- Job: bottom cross member at the front of a wafer-handling cabinet's frame. It ties the two front posts together and carries the feet of a load port's two uprights.
- Posts: 80 mm square, 730 mm apart between their inner faces. The member runs from one to the other, flush with their front faces and their lower ends, and is joined to them for good.
- Uprights: flat bars 30 mm wide, upright against the front face, 222 mm either side of the middle.
- Load: port about 45 kg, full pod 9 kg, and 1000 N allowed for an operator leaning on it. Together that is about 1.5 kN, shared by the two uprights.
- Surroundings: 20 to 25 °C, in the path of clean air leaving the cabinet, so no open cavities that hold dust.
- Quantity: 60 a year.

The member has to bridge 730 mm between 80 mm posts, so an 80 x 80 mm hollow section in S235, sawn square and welded in, lies flush with them and gives the uprights a flat face.

Bending is small. Each upright brings 750 N, 143 mm from a post: 750 x 143 / 25 800 mm³ = 4 N/mm², with the hole in the lower wall taken off. Nothing is screwed into this rail, so its 4 mm wall needn't hold a thread.

The posts close both ends, which keeps dust out of the tube. They would also trap the air that the last weld heats, so a 6 mm vent is drilled through the lower wall at mid-length. Facing down, it doesn't collect dirt.

CAD program (build123d, mm):

```python
"""Front rail."""

from build123d import *

TUBE, TUBE_WALL, TUBE_R = 80, 4, 10
FRAME_X = 445
INNER_X = FRAME_X - TUBE
END_RAIL = 2 * INNER_X
CUT = Mode.SUBTRACT
UP = (0, 0, 1)
RIGHT = (1, 0, 0)
BACK = (0, 1, 0)
CENTRE = [(0, 0)]
HANGING = (Align.CENTER, Align.CENTER, Align.MAX)


def about(width, middle=0):
    return middle - width / 2, middle + width / 2


def both_sides(side):
    """An outline that is symmetric about its second axis, from its right half."""
    return side + [(-u, *rest) for u, *rest in reversed(side)]


def bottom(z, points=CENTRE):
    return [Pos(x, y, z) * Rot(180, 0, 0) for x, y in points]


def prism(points, span, axis="Z", mode=Mode.ADD, taper=0):
    """Extrudes an outline of (u, v) or (u, v, corner radius): x, y along Z; y, z along X; x, z along Y."""
    plane, way = {"Z": (Plane.XY.offset(span[0]), UP), "X": (Plane.YZ.offset(span[0]), RIGHT), "Y": (Plane.XZ.offset(-span[0]), BACK)}[axis]
    with BuildSketch(plane) as section:
        Polygon(*[p[:2] for p in points], align=None)
        for u, v, radius in (p for p in points if len(p) == 3):
            fillet(section.vertices().sort_by_distance((u, v, 0))[0], radius)
    extrude(section.sketch, span[1] - span[0], dir=way, taper=taper, mode=mode)


def drill(seats, d, depth):
    with Locations(*seats):
        Cylinder(d / 2, depth, align=HANGING, mode=CUT)


def tube(length, wall=TUBE_WALL, height=TUBE, axis="X"):
    """A hollow section about the origin."""
    for inset, mode in ((0, Mode.ADD), (wall, CUT)):
        u, v, r = TUBE / 2 - inset, height / 2 - inset, TUBE_R - inset
        prism(both_sides([(u, -v, r), (u, v, r)]), about(length), axis, mode)


with BuildPart() as rail:
    tube(END_RAIL)
    drill(bottom(-TUBE / 2), 6, TUBE_WALL)  # vent for welding

result = rail.part
```
